Inside a two-pole induction motor's stator, 75 mm in the bore and 120 mm long with 24 slots, turns a core that leads the 50 Hz field and holds an aluminium cage, which is cast into it after the core is made. It sits on a 32 mm shaft seat, must stay 0.3 to 0.45 mm clear of the stator all round, and passes on 7.5 N·m at 2,820 r/min, with peaks of up to 25 N·m at lower speed, without jerking as the motor starts. The cage needs at least 1,050 mm² of conductor in all through the core, joined at both ends by rings between 18 and 36.9 mm radius; 20,000 cores are needed a year.

An alternating field would heat solid steel, so I stack 0.5 mm electrical steel, punched in a progressive die and interlocked. One outline serves every sheet.

Eighteen bar slots of 66 mm² give 1,188 mm² for the cage. Their sides widen outward so that the steel teeth between them stay parallel, about 5.1 mm wide, and carry the flux evenly. All slots lie within the end rings' radii, so every bar joins both rings.

Eighteen slots against the stator's 24 would still line up six at a time and make the torque pulse. The stack is therefore twisted by 15 degrees over its length, exactly one stator slot.

The slots are closed to the outside, which keeps the molten aluminium in. The outside is cut last, to 74.3 mm, for a gap of 0.35 mm. That leaves 0.45 mm of steel over each bar, thin enough to saturate and leak little flux.

The part in FreeCAD (millimetres):

```python
"""Rotor core."""

import FreeCAD as App
import Part
from FreeCAD import Vector

CORE_X = 77
CORE_L = 120
STATOR_BORE = 75
AIR_GAP = 0.35
BARS = 18
SKEW = 15
CORE_SEAT = 32


def tube(d, bore, length):
    return Part.makeCylinder(d / 2, length).cut(Part.makeCylinder(bore / 2, length))


def bar_section():
    a, b = Vector(24.8, 1.8, 0), Vector(33.4, 3.3, 0)
    c, d = Vector(33.4, -3.3, 0), Vector(24.8, -1.8, 0)
    return Part.Wire([
        Part.LineSegment(a, b).toShape(),
        Part.Arc(b, Vector(36.7, 0, 0), c).toShape(),
        Part.LineSegment(c, d).toShape(),
        Part.Arc(d, Vector(23.1, 0, 0), a).toShape(),
    ])


def skewed(section):
    """The section swept up Z over the core length, turning by SKEW degrees."""
    spine = Part.Wire([Part.makeLine(Vector(0, 0, 0), Vector(0, 0, CORE_L))])
    helix = Part.Wire(Part.makeHelix(360 / SKEW * CORE_L, CORE_L, 1).Edges)
    sweep = Part.BRepOffsetAPI.MakePipeShell(spine)
    sweep.setAuxiliarySpine(helix, True, 0)
    sweep.add(section)
    sweep.build()
    sweep.makeSolid()
    return sweep.shape()


stock = 0

core = tube(STATOR_BORE - 2 * AIR_GAP + 2 * stock, CORE_SEAT, CORE_L)
bar = skewed(bar_section())
core = core.cut([
    bar.rotated(Vector(0, 0, 0), Vector(0, 0, 1), 360 * k / BARS) for k in range(BARS)
])

# Lay the core along X: x -> y, y -> z, z -> x
core.Placement = App.Placement(Vector(CORE_X, 0, 0), App.Rotation(Vector(1, 1, 1), 120))

result = core
Part.show(result)
```
